Each folding propeller blade of a small drone needs a pivot on its motor's aluminium bell, 1,600,000 a year. Taking the bell's top face as datum, the blade's nylon hub is 6.3 mm across and 4.0 high with a 3.2 bore, and it starts 0.1 above the face; the bell has an M2 x 0.4 thread, relieved to 2.15 for the first 0.4, and coils stand still 2.9 below the face. At 9,700 rpm a blade of about 1 g, centred 30 mm from the rotor's axis, pulls sideways with 31 N at 2.1 above the face, yet it must always swing freely.

Tightening must never clamp the blade, so the screw has a shoulder that seats on the bell. The shoulder is 4.2 mm long for a 4.0 mm hub and 3.0 mm across in a 3.2 mm bore, which leaves 0.2 mm of play both ways. The 5.2 mm head covers the bore by 1 mm all round.

The M2 thread ends 2.7 mm below the face, short of the coils. If its core alone took the pull, the moment would be 31 x 2.1 = 65 N mm; a 1.51 mm core has a section modulus of 0.34 mm³, so the stress is about 190 MPa. Hardened to class 8.8, the steel yields at 640.

Nothing in the screw's shape keeps it from working loose as the rotor shakes and the blade swings, and a lost screw throws a blade. So it is fitted with thread lock of medium strength, which a driver still undoes; it goes on the M2 thread only, as on the shoulder it could stick the blade. Whenever a blade is changed, the thread needs a fresh drop.

At 1.6 million a year, heading from wire and rolling the thread waste almost no steel, where turning would cut much of it away. The head has a cross recess 0.8 mm deep.

The model, in FreeCAD:

```python
"""Blade screw. M2 shoulder screw with a cross recess; the shoulder seats on the bell and leaves the blade free."""

import FreeCAD as App
import Part
from FreeCAD import Vector

SHOULDER_D = 3
SHOULDER_L = 4.2
BLADE_THREAD = 2      # fitted with thread lock of medium strength, which must stay off the shoulder
BLADE_THREAD_L = 2.7
BLADE_HEAD_D, BLADE_HEAD_H = 5.2, 1.2


def turned(profile):
    """A profile (radius, height) revolved about the Z axis."""
    points = [Vector(r, 0, z) for r, z in profile]
    face = Part.Face(Part.makePolygon(points + points[:1]))
    return face.revolve(Vector(0, 0, 0), Vector(0, 0, 1), 360)


def blade_screw_profile(shank):
    r, s = BLADE_HEAD_D / 2, SHOULDER_D / 2
    top = SHOULDER_L + BLADE_HEAD_H
    return [(0, -BLADE_THREAD_L), (shank / 2 - 0.2, -BLADE_THREAD_L), (shank / 2, -BLADE_THREAD_L + 0.2), (shank / 2, 0), (s, 0), (s, SHOULDER_L),
            (r, SHOULDER_L), (r, top - 0.5), (r - 0.2, top - 0.15), (r - 0.6, top), (0, top)]


RECESS, RECESS_DEPTH = [(a * x - b * y, b * x + a * y) for a, b in ((1, 0), (0, 1), (-1, 0), (0, -1)) for x, y in ((1.5, -0.3), (1.5, 0.3), (0.4, 0.4))], 0.8

screw = turned(blade_screw_profile(BLADE_THREAD))
outline = [Vector(x, y, SHOULDER_L + BLADE_HEAD_H) for x, y in RECESS]
recess = Part.Face(Part.makePolygon(outline + outline[:1])).extrude(Vector(0, 0, -RECESS_DEPTH))

result = screw.cut(recess)
Part.show(result)
```
